- Carries and turns one arm of a reception robot. A lamp's lead, 3 mm thick with a small plug, runs through its middle.
- Positions along the axis, from the inner bearing's inner face, outward positive:
  - clutch hub, 20 mm bore, −46 to 0, with a keyway for a 6 × 6 × 22 key centred at −24
  - bearings, 20 × 42 × 12, at 0 to 12 and 36 to 48, with a loose spacer between
  - arm hub, 20 mm bore, 62 to 108, same key centred at 86; its outer 1.5 mm is bored out to 31 mm
  - arm plate, 20.2 mm bore, 108 to 118; nothing may stand beyond it
- The clutch goes on from the inner end, the arm hub from the outer end. Neither may creep.
- Loads: a visitor pulls the hanging arm sideways with 100 N, 369 mm below the axis. Drive torque is 8 N m.
- Yearly need: 200.

The sideways pull governs: 100 × 369 = 36,900 N mm of bending from the arm hub to the outer bearing. With 20 mm outside and a 10 mm bore for the lead and its plug, the section modulus is 736 mm³ and the stress 50 MPa. C45 carries that easily. Heavy-wall tube saves drilling 168 mm deep.

A 25 mm collar from 48 to 62 separates the outer bearing from the arm hub and passes inward loads to that bearing; outward ones reach the inner bearing through the clutch hub and its circlip. The bearing seat is turned to 20.01 mm for a light press. Both hub seats are 19.97 mm, so the hubs slide on. The clutch's seat runs to 0.3, which lies under the inner bearing's rounded corner: a bearing seat that started at −1 would reach 1 mm into the clutch hub's bore, up to 0.01 mm too big for it, and could keep the clutch from sliding home. Circlip grooves, 19 mm across, hold the clutch at −46 and the arm hub inside its 31 mm recess.

The key seats are milled 3.5 mm deep, which leaves 1.5 mm over the bore. Both are cut from the same side. Even if the whole moment reached the outer one, at its worst angle, the stress there would be 36,900/570 = 65 MPa. The shaft is blackened, which hardly changes the fits.

The model, in CadQuery:

```python
"""Shoulder shaft, along z from its inner end, which lies at -51 in the brief's positions.

The constants that end in X count from the robot's middle; the brief's 0 is at 104 there.
"""

import cadquery as cq

ARM_X = 217
HOUSING_X = 104
HOUSING = (66, 72, 52)
HOUSING_LIP = (37, 4)
SEAT_D, SLIP_D, SHAFT_BORE = 20.01, 19.97, 10  # k5 under the bearings, f6 under the hubs
SHAFT_X, CLUTCH_X, HUB_X, SPINE_T = 53, 58, 166, 10
SPINE_X = ARM_X - SPINE_T / 2
KEY, KEY_DEPTH, KEYS_X = (6, 6, 22), 3.5, (80, 190)  # DIN 6885 A
CLIP_D = 19
CLIP_ROOM = (31, 1.5)
COLLAR_X = HOUSING_X + HOUSING[2] - HOUSING_LIP[1]
SEAT_INSET = 0.3  # the bearing seat starts under the inner bearing's rounded corner, clear of the clutch hub
SHOULDER_SHAFT = [
    (SLIP_D, HOUSING_X - SHAFT_X + SEAT_INSET),
    (SEAT_D, COLLAR_X - HOUSING_X - SEAT_INSET),
    (25, HUB_X - COLLAR_X),
    (SLIP_D, SPINE_X + SPINE_T - 1 - HUB_X),
]
SHAFT_GROOVE = (CLIP_D, CLUTCH_X - SHAFT_X - 1.3, 1.3)
HUB_GROOVE = (CLIP_D, SPINE_X - CLIP_ROOM[1] - SHAFT_X, 1.3)


def stepped(steps, edge=0.5):
    """The bored shaft of turned steps, with a lead-in chamfer on each corner that stands out."""
    body, z = cq.Workplane("XY"), 0
    for d, long in steps:
        body = body.union(cq.Workplane("XY", origin=(0, 0, z)).circle(d / 2).extrude(long))
        z += long
    return (
        body.edges(cq.selectors.RadiusNthSelector(-1)).chamfer(edge)
        .faces(">Z").workplane().hole(SHAFT_BORE)
        .faces("<Z or >Z").edges().chamfer(edge)
    )


shaft = stepped(SHOULDER_SHAFT)

for d, start, wide in (SHAFT_GROOVE, HUB_GROOVE):
    shaft = shaft.cut(
        cq.Workplane("XY", origin=(0, 0, start)).circle(d / 2 + 5).circle(d / 2).extrude(wide)
    )

# The floors of the two key seats, on the shaft's -y side.
key_seats = (
    cq.Workplane("XZ", origin=(0, KEY_DEPTH - 10, 0))
    .pushPoints([(0, x - SHAFT_X) for x in KEYS_X])
    .slot2D(KEY[2], KEY[0], 90)
    .extrude(KEY[1])
)

result = shaft.cut(key_seats)
```
